Torque leaves a robot joint's gear through this flange and enters the next link. Measure from the seam between the links, positive toward the gear. The gear's turning ring is Ø70, with its face at +9 mm and sixteen M3 × 20 screws on Ø62, whose threads in the gear begin at +16.5 mm and are 5.8 mm deep. The link has a socket of Ø76, narrowed to Ø75 for an O-ring below +0.6 mm, with its floor at −4 mm; eight countersunk M4 × 10 screws come in radially through its 4 mm wall at +5.7 mm, every 45°, and a 3 mm dowel stands in the floor at radius 33.5 mm, in line with one of them. On the axis the flange holds a Ø14 cable tube and a 20 × 26 × 4 lip seal for a shaft that ends at +4.5 mm. Outside Ø70 nothing may pass +11.5 mm. Grease must stay on the gear's side. Collisions reach 191 N m. The yearly need is 1,800.

The flange is a thick disc crowded with screws, so I take 7075-T6 for its strong threads, turned from bar and drilled.

Sixteen M3 at about 3.5 kN each hold 16 × 3,500 × 0.15 × 0.031 = 260 N m by friction, above the 191 N m of a collision. They stand half a step off the radial M4 threads, which would otherwise run into them. Each M4 carries 191 / 0.038 / 8 = 630 N.

A 2 mm recess centres the gear ring. The pilot is Ø75.96; a nose of Ø74.9 before it carries the O-ring, which so passes the socket's screw holes unsqueezed. A second O-ring lies in the face toward the gear, inside the screw circle, and keeps grease out of the holes. Screw heads are sunk 5.5 mm, clear of the socket's floor. The cable tube is pressed into 7.5 mm of bore, and the lip seal sits above it from the gear's side.

The model, in build123d:

```python
"""Large output flange.

z = 0 is the joint's centre: the seam between the links lies at z = -61, and +z points toward the gear.
The sizes below are those of the whole joint; the flange uses only some of them.
"""

import math
from dataclasses import dataclass
from types import SimpleNamespace
from build123d import *

SLIP = 0.04
SEAL_PLAY = 0.1
CAM_STEP = 1
LEAD, EDGE = 0.5, 0.3  # lead-in chamfer, broken edge
PITCH = {2: 0.4, 2.5: 0.45, 3: 0.5, 4: 0.7, 6: 1, 8: 1.25, 10: 0.75, 15: 1, 16: 1.5}
CLEAR = {2.5: 2.9, 3: 3.4, 4: 4.5, 6: 6.6, 8: 9}
SUNK_BY = 0.3
POINT_ANGLE = 118
CORD, GROOVE_W, GROOVE_DEPTH = 1.5, 2, 1.17  # O-rings
FACE_GROOVE = {0.8: (1.1, 0.6), 1: (1.4, 0.75), CORD: (GROOVE_W, GROOVE_DEPTH)}  # by cord: width, depth; 22 to 25 % squeeze
DOWEL_D = 3
DOWEL_L = 8
WALL = 3.5
PORT_STEP = 0.2
SEAT_DEPTH = 4
PORT_SCREWS = 8
SEAL_STEP = 0.5
SEAL_TOP = 1.5
SHOULDER_T = 5
SPOT_DEPTH = 1
CAP_SCREW_IN = 4
SPLINE_RECESS = 2
GEAR_RECESS_D = 6
CARRIER_T = 5.5
NOSE_L = 7.5
END_TURNS = 3.5
PLATE_T = 4
PILOT_L = 1.5
RING_T = 1.5
RING_HUB = 3.5
CHIP_H, SOLDER_T, AIR_GAP, SET_RANGE = 0.9, 0.05, 0.35, 0.5  # a ring slides either way until it lies on a feeler foil on its chip
READ_GAP = CHIP_H + SOLDER_T + AIR_GAP
RING_PLAY = 0.4
SPIDER_FOOT = 2
SPIDER_WALL = 2
SPIDER_SEAT = 3.5
BOARD_T = 1.6
ENCODER_UP = 7


@dataclass(eq=False)
class Size:
    """One size of joint. z runs along its axis toward the cap, x along the side port."""
    name: str
    r: float
    nose: float  # centre to the turning seam
    port: float  # centre to the port's seam
    rim: float
    cap_edge: float
    crown: float
    cap_screw_l: float
    spigot_d: float
    spigot_l: float
    screw_up: float  # seam to the radial screws
    spline_up: float  # seam to the reducer
    socket_d: float
    window_d: float
    port_screw: tuple
    pin_angle: float  # of the cross pin in an arm tube
    gear: int
    gear_name: str  # the catalogue gear whose sizes and ratings it has
    gear_d: float
    gear_l: float
    tilt_nm: float  # what the roller bearing bears at rest
    housing_angles: tuple  # the flexspline's screws: those that also hold the housing
    carrier_angles: tuple  # and those that hold the drive together without it
    dowel_angles: tuple
    spline_d: float
    spline_l: float
    spline_circle: float
    spline_screws: int
    spline_recess: float  # for their heads
    felt_t: float
    flex_d: float
    diaphragm_d: float
    brim_ring: tuple  # O-rings on the gear's two faces: bore, cord
    spline_ring: tuple
    motor_sink: float  # how far the motor lies in the carrier's flange
    stator_d: float
    stack: float
    rotor_d: float
    rotor_bore: float
    bearing: tuple  # number, bore, outside, width
    wave: tuple  # preload spring: sheet, free height, newtons as fitted
    shaft_seal: tuple  # bore, outside, width
    tip_seal: tuple
    shaft_bore: float
    square: float
    tail_d: float
    brake_d: float
    brake_l: float
    board_pillar: float
    tube_plug_r: float  # the inner bus socket on the drive board
    rated: float  # N m at the joint
    peak: float
    motor_nm: float
    motor_amps: float
    brake_nm: float
    grams: dict

    def __post_init__(s):
        s.port_r, s.bore_r = s.r - PORT_STEP, s.r - WALL
        s.cap_circle = s.r - CAP_SCREW_IN
        s.dowel_circle = s.socket_d / 2 - 4.5
        s.seal_d, s.ring_bore_r = s.socket_d - 2 * SEAL_STEP, s.socket_d / 2 - 7.5
        s.ring_top = s.spigot_l + 0.5
        s.gear_circle, s.gear_angles = s.gear_d / 2 - 3, sorted(s.housing_angles + s.carrier_angles)
        s.race_r, s.torque_circle = (s.spline_circle + s.gear_circle) / 2, s.gear_circle + 0.7
        s.race_bore_r = s.flex_d / 2 + 2
        s.carrier_r, s.pillar_circle = s.stator_d / 2 + 4, s.stator_d / 2 + 2
        s.brake_circle, s.lead_circle = s.brake_d / 2 - 3, s.stator_d / 2 - 2
        s.board_r = s.carrier_r  # the finished drive passes the housing's shoulder with its boards on
        s.tube_d, s.tube_end_d, s.tube_bore = s.shaft_bore - 1, s.shaft_bore - 2, s.shaft_bore - 4
        s.tube_top_d = s.tube_d - 0.5  # leaves a 1 mm wall under the flat
        s.journal_d, s.bearing_d, s.bearing_w = s.bearing[1:]
        s.cam_bore, s.foot_r = s.tip_seal[0] + CAM_STEP, s.pillar_circle - SPIDER_SEAT - SPIDER_WALL
        # levels, from the output to the cap
        s.z_flange = -s.nose - SEAT_DEPTH
        s.z_spline = s.spline_up - s.nose
        s.z_tip = s.z_spline - s.tip_seal[2] - 0.5
        s.z_tube = s.z_tip - 1
        s.z_race = s.z_spline + s.spline_l
        s.z_gear = s.z_spline + s.gear_l
        s.z_cam = s.z_spline + 0.5
        s.z_nose = s.z_gear - NOSE_L - s.motor_sink
        s.z_front = s.z_gear - 0.5 - s.motor_sink
        s.z_shoulder = s.z_gear + CARRIER_T
        s.z_floor = s.z_shoulder - s.motor_sink
        s.z_room = s.z_shoulder + SHOULDER_T + SPOT_DEPTH
        s.z_stack = s.z_floor + 1 + END_TURNS
        s.z_leads = s.z_stack + s.stack + END_TURNS
        s.z_plate = s.z_leads + 2 * PILOT_L
        s.z_brake = s.z_plate + PLATE_T
        s.z_rear = s.z_brake - s.bearing_w
        s.z_disc = s.z_brake + s.brake_l - 4
        s.z_encoder = s.z_brake + s.brake_l + ENCODER_UP
        s.z_hub = s.z_encoder - READ_GAP - RING_T - RING_HUB
        s.z_tail = s.z_hub - SET_RANGE
        s.z_spider = s.z_encoder + BOARD_T
        s.z_ring = s.z_spider + READ_GAP
        s.z_guide = s.z_ring + RING_T + RING_PLAY
        s.z_board = s.z_spider + SPIDER_FOOT + s.board_pillar
        s.brake_screw_l = 16 if s.brake_l > 12 else 12
        s.z_brake_seat = s.z_brake + s.brake_screw_l - 5


LARGE = Size("Large", r=45, nose=61, port=55, rim=47.5, cap_edge=68, crown=70.5, cap_screw_l=25,
             spigot_d=84, spigot_l=11.5, screw_up=5.7, spline_up=9, socket_d=76, window_d=56, port_screw=(4, 10), pin_angle=0,
             gear=20, gear_name="component set SHG-20-100-2A", gear_d=82, gear_l=29, tilt_nm=500,
             housing_angles=(15, 75, 105, 165, 195, 255, 285, 345), carrier_angles=(45, 135, 225, 315), dowel_angles=(0, 210),
             spline_d=70, spline_l=7.5, spline_circle=31, spline_screws=16, spline_recess=5.5, felt_t=6,
             flex_d=50.5, diaphragm_d=70, brim_ring=(70, 0.8), spline_ring=(54, 1),
             motor_sink=2.5, stator_d=60, stack=20, rotor_d=37, rotor_bore=28, bearing=(6805, 25, 37, 7), wave=(0.5, 2, 135),
             shaft_seal=(25, 32, 4), tip_seal=(20, 26, 4), shaft_bore=16, square=21, tail_d=20,
             brake_d=52, brake_l=14, board_pillar=6, tube_plug_r=19, rated=60, peak=107, motor_nm=0.8, motor_amps=5.5, brake_nm=1,
             grams=dict(spline=100, inner=175, outer=235, flex=95, cam=100, stator=315, rotor=66, brake=180, disc=12))


def slope(degrees):
    return math.tan(math.radians(degrees))


def spaced(count, half_step=False):
    return [360 / count * (k + half_step / 2) for k in range(count)]


def on_face(r, angles, z, down=False):
    """Places on a bolt circle; their z points out of the metal."""
    return [Rot(0, 0, a) * Pos(r, 0, z) * Rot(180 * down, 0, 0) for a in angles]


def on_rim(r, angles, z):
    return [Rot(0, 0, a) * Pos(r, 0, z) * Rot(0, 90, 0) for a in angles]


def eased(points):
    """An outline of (r, z); a third number chamfers that corner."""
    out = []
    for k, (r, z, *size) in enumerate(points):
        if not size:
            out.append((r, z))
            continue
        for other in (points[k - 1], points[(k + 1) % len(points)]):
            f = size[0] / math.hypot(other[0] - r, other[1] - z)
            out.append((r + (other[0] - r) * f, z + (other[1] - z) * f))
    return out


def half_section(points):
    with BuildSketch(Plane.XZ) as sketch:
        Polygon(*eased(points), align=None)
    return sketch.sketch


def ring_outline(bore, outside, z0, z1):
    return [(bore / 2, z0), (outside / 2, z0), (outside / 2, z1), (bore / 2, z1)]


def turned(points):
    with BuildPart() as part:
        revolve(half_section(points), Axis.Z)
    return part.part


@dataclass
class Holes:
    """A pattern of like holes. kind: drill, flat (a spot face or counterbore), tap or ream."""
    name: str
    places: list
    d: float
    depth: float
    kind: str = "drill"
    through: bool = False
    sink: float = 0  # countersink's diameter at the mouth
    above: float = 0  # metal that stands over the mouth

    @property
    def drill_d(self):
        return round(self.d - 0.2, 1) if self.kind == "ream" else round(self.d - (PITCH[self.d] if self.kind == "tap" else 0), 2)

    @property
    def drill_depth(self):
        return self.depth + (0 if self.through else {"tap": 1.6 * PITCH.get(self.d, 0), "ream": 0.6}.get(self.kind, 0))

    @property
    def point(self):
        return 0 if self.kind == "flat" else self.drill_d / 2 / slope(POINT_ANGLE / 2)


def drill(*patterns):
    """Cuts hole patterns into the piece that is being built."""
    for h in patterns:
        r, top = h.d / 2, h.above + 0.1
        outline = [(0, top), (h.sink / 2 + top, top), (r, r - h.sink / 2)] if h.sink else [(0, top), (r, top)]
        outline.append((r, -h.depth))
        if h.drill_depth > h.depth:
            outline += [(h.drill_d / 2, -h.depth), (h.drill_d / 2, -h.drill_depth)]
        tool = turned(outline + [(0, -h.drill_depth - (0 if h.through else h.point))])
        with Locations(*h.places):
            add(tool, mode=Mode.SUBTRACT)


def groove_outline(d, z):
    return ring_outline(d - 2 * GROOVE_DEPTH, d + 1, z - GROOVE_W / 2, z + GROOVE_W / 2)


def face_groove(ring, z, way):
    """The groove for an O-ring in a face at z; way points into the metal."""
    middle, (width, depth) = sum(ring), FACE_GROOVE[ring[1]]
    return ring_outline(middle - width, middle + width, *sorted((z, z + way * depth)))


def plug_wall(j, seam=0):
    """The end that goes into a socket: a nose for the O-ring, then the pilot."""
    nose, step = (j.seal_d - SEAL_PLAY) / 2, seam + SEAL_TOP
    return [(nose, seam - SEAT_DEPTH, LEAD), (nose, step), ((j.socket_d - SLIP) / 2, step + LEAD)]


def dowel_hole(places, d=DOWEL_D, depth=DOWEL_L / 2 + 0.2, through=False):
    return Holes("dowel", places, d, depth, "ream", through, sink=d + 2 * EDGE)


def flange_outline(j):
    r, top, seal = (j.socket_d - SLIP) / 2, j.z_spline + SPLINE_RECESS, j.tip_seal[1] / 2
    relief = j.tip_seal[0] / 2 + 1
    return [(j.tube_end_d / 2, j.z_flange, EDGE), *plug_wall(j, -j.nose), (r, top, EDGE), (j.spline_d / 2, top, LEAD), (j.spline_d / 2, j.z_spline),
            (seal, j.z_spline, LEAD), (seal, j.z_tip), (relief, j.z_tip), (relief, j.z_tube), (j.tube_end_d / 2, j.z_tube, EDGE)]


def flange_groove(j):
    return j.seal_d - SEAL_PLAY, j.z_flange + 2.5


def spline_groove(j):
    """An O-ring on the circular spline keeps the grease from the screw holes."""
    return face_groove(j.spline_ring, j.z_spline, -1)


def spline_places(j, z):
    return on_face(j.spline_circle, spaced(j.spline_screws, True), z, True)


def flange_holes(j):
    d, length = j.port_screw
    seat = j.z_flange + j.spline_recess
    thread = round(length + SUNK_BY - (j.spigot_d - j.socket_d) / 2 + 1.6 * PITCH[d], 1)
    return SimpleNamespace(
        front=[Holes("screw recesses", spline_places(j, j.z_flange), GEAR_RECESS_D, seat - j.z_flange, "flat"),
               Holes("spline screws", spline_places(j, seat), CLEAR[3], j.z_spline - seat + 0.2, through=True),
               dowel_hole(on_face(j.dowel_circle, [0], j.z_flange, True), depth=DOWEL_L / 2)],
        radial=[Holes("port screws", on_rim(j.socket_d / 2, spaced(PORT_SCREWS), j.screw_up - j.nose), d, thread, "tap")])


j = LARGE

holes = flange_holes(j)
with BuildPart() as part:
    revolve(half_section(flange_outline(j)), Axis.Z)
    revolve(half_section(groove_outline(*flange_groove(j))), Axis.Z, mode=Mode.SUBTRACT)
    revolve(half_section(spline_groove(j)), Axis.Z, mode=Mode.SUBTRACT)
    drill(*holes.front, *holes.radial)

result = part.part
```
